This is the lower beam of a track unit, the piece that the road rollers hang on. Two per robot, 50 a year.

Datum: the first roller's axis, y rearward, z up. Five 30 mm axles are welded in at y = 0, 145, 290, 435 and 580, z = 0, and the rear idler's at y = 734, z = 25. Three 50.8 mm square posts stand on the beam at y = −48, 292 and 632, with their feet at z = 55. The wheels are pairs of discs whose inner faces are 33 mm either side of the middle.

The belt's guide horns pass underneath. Their tips run 38 mm from the road rollers' axes and 63 mm from the idler's. In front of the first roller the belt rises at 11°, and clods push it inward.

One roller may have to take 6.9 kN on a stone. Mud everywhere.

A rectangular tube 50.8 mm wide, 76.2 mm high and 3 mm thick fits between the discs with 7.6 mm a side and matches the posts. In S235 it is strong enough: 6.9 kN on the second roller, between two posts 340 mm apart, gives about 576 N m, or 53 MPa with the axle's hole counted as empty.

The underside sits at z = −21, 17 mm above the horns' tips. The beam runs from the front face of the first post to 30 mm behind the idler's axis. Its farthest rear corner is 55 mm from that axis, inside the 63 mm circle.

The front end needs more care. Sawn square, its lower corner would clear the rising horns by only 3 mm, and a clod would close that. I rake the end back by 30°. The corner then lies 36 mm from the roller's axis, inside the 38 mm circle, where the horns cannot reach it.

Axle holes are 30.25 mm, drilled in a jig so that the rollers line up.

CAD program (build123d, mm):

```python
"""Roller beam.

Origin: at half the tube's height, below the front edge of its top; 73.4 mm in front of the first roller's axis and 17 mm above it.
The constants give places on the robot, with z from the ground.
"""

import math
from build123d import *

def polar(radius, angle):
    return radius * math.cos(math.radians(angle)), radius * math.sin(math.radians(angle))


TUBE = 50.8
WALL = 3
CORNER = 1.5  # outer corner radius of a tube, in walls
WELD_PLAY = 0.25  # of a bar in the hole that it is welded into
CROSS_Y = (-310, 370)
CARCASS = 16
LUG_HEIGHT = 14
ROLLER_R, ROLLER_Y, ROLLER_PITCH, ROLLERS = 60, -262, 145, 5
REAR_IDLER = (472, 115, 85)
ROAD_ROLLERS = [(ROLLER_Y + k * ROLLER_PITCH, CARCASS + LUG_HEIGHT + ROLLER_R, ROLLER_R) for k in range(ROLLERS)]
LOW_BEAM_Y = (CROSS_Y[0] - TUBE / 2, 502)
LOW_BEAM_HEIGHT, LOW_BEAM_Z = 76.2, 107
LOW_BEAM_RAKE = 30  # the front end leans back from the horns of the rising belt
AXLE_D = 30


def tube_section(width, height=None, wall=WALL):
    with BuildSketch() as section:
        RectangleRounded(width, height or width, CORNER * wall)
        RectangleRounded(width - 2 * wall, (height or width) - 2 * wall, (CORNER - 1) * wall, mode=Mode.SUBTRACT)
    return section.sketch


def holes(plane, diameter, spots=((0, 0),), depth=None):
    """Holes square to the plane: right through, or to a depth."""
    with Locations(*[plane.location * Pos(*spot) for spot in spots]):
        Hole(diameter / 2, depth)


with BuildPart() as beam:
    extrude(Plane.XZ * tube_section(TUBE, LOW_BEAM_HEIGHT), LOW_BEAM_Y[0] - LOW_BEAM_Y[1])
    split(bisect_by=Plane((0, 0, LOW_BEAM_HEIGHT / 2), z_dir=(0, *polar(1, LOW_BEAM_RAKE))), keep=Keep.TOP)
    holes(Plane.YZ, AXLE_D + WELD_PLAY, [(y - LOW_BEAM_Y[0], z - LOW_BEAM_Z) for y, z, _ in (*ROAD_ROLLERS, REAR_IDLER)])

result = beam.part
```
